This piece joins a flat screen to the head of a monitor arm and lets it turn between landscape and portrait. Datum: the screen's flat back and the centre of its hole pattern.

- Screen: M4 threads on 75 mm and 100 mm squares; both must be served.
- A pivot with a 12 mm shoulder passes through the centre, square to the screen. On the arm's side a 31.5 mm washer bears on this piece. On the screen's side are a 34 mm disc spring and a rivet head, together 4.8 mm high, which must not touch the screen.
- The spring presses with up to 1.8 kN.
- Overload: 120 N, 25 mm in front of the screen's back, at any angle of rotation.
- Painted, indoors. 40,000 a year.

The rivet head needs room behind the screen, so the middle is raised as a bridge while two wings lie flat on the screen. The bridge's underside is 11 mm up, which leaves 6 mm beyond the head. It is 55 mm wide, so the 34 mm spring fits between its legs.

The wings are 28 mm wide and 115 mm long. They carry 5 mm holes on both squares, with at least 5 mm of metal outside each hole. With the bridge between them they form an H.

All of it is one sheet of DC01 steel, 2.28 mm thick, pierced, bent and blanked in a progressive die. Each wing is stepped by two bends of 1.5 mm inside radius. The load puts about 4.4 N m on the bridge. Shared by its two halves, this gives some 56 MPa across the 12.4 mm centre hole.

CAD program (FreeCAD, mm):

```python
"""Screen plate. H-shaped, with VESA MIS-D 75 and 100 holes; the screen lies on z = 0 and x is upright."""

import FreeCAD as App
import Part
from FreeCAD import Vector

PLATE, PLATE_T, PLATE_BEND, PLATE_CORNER, WING_W = 115, 2.28, 1.5, 5, 28  # the sheet is 13 gauge
BRIDGE_W, BRIDGE_H, BRIDGE_RISE = 55, 58, 11
VESA = (75, 100)
VESA_HOLE = 5
RIVET_HOLE = 12.4
BRIDGE_TOP = BRIDGE_RISE + PLATE_T

b, t = BRIDGE_W / 2, PLATE_T
section = [(0, BRIDGE_RISE), (b - t, BRIDGE_RISE), (b - t, 0), (PLATE / 2, 0), (PLATE / 2, t), (b, t), (b, BRIDGE_TOP), (0, BRIDGE_TOP)]
outline = Part.makePolygon([Vector(-BRIDGE_H / 2, y, z) for y, z in section + section[:1]])
bridge = Part.Face(outline).extrude(Vector(BRIDGE_H, 0, 0))
for corners, radius in ((((b - t, BRIDGE_RISE), (b, t)), PLATE_BEND), (((b - t, 0), (b, BRIDGE_TOP)), PLATE_BEND + t)):
    points = [Vector(0, y, z) for y, z in corners]
    edges = [e for e in bridge.Edges if any(e.CenterOfMass.distanceToPoint(p) < 1e-4 for p in points)]
    bridge = bridge.makeFillet(radius, edges)
other_half = bridge.mirror(Vector(0, 0, 0), Vector(0, 1, 0))

wings = []
for y in (-PLATE / 2, PLATE / 2 - WING_W):
    wing = Part.makeBox(PLATE, WING_W, t, Vector(-PLATE / 2, y, 0))
    upright = [e for e in wing.Edges if abs(e.tangentAt(e.FirstParameter).z) > 0.99]
    wings.append(wing.makeFillet(PLATE_CORNER, upright))

plate = bridge.multiFuse([other_half] + wings).removeSplitter()

holes = [Part.makeCylinder(RIVET_HOLE / 2, BRIDGE_TOP)]
for pitch in VESA:
    for x in (-pitch / 2, pitch / 2):
        for y in (-pitch / 2, pitch / 2):
            holes.append(Part.makeCylinder(VESA_HOLE / 2, BRIDGE_TOP, Vector(x, y, 0)))
plate = plate.cut(holes)

result = plate
Part.show(result)
```
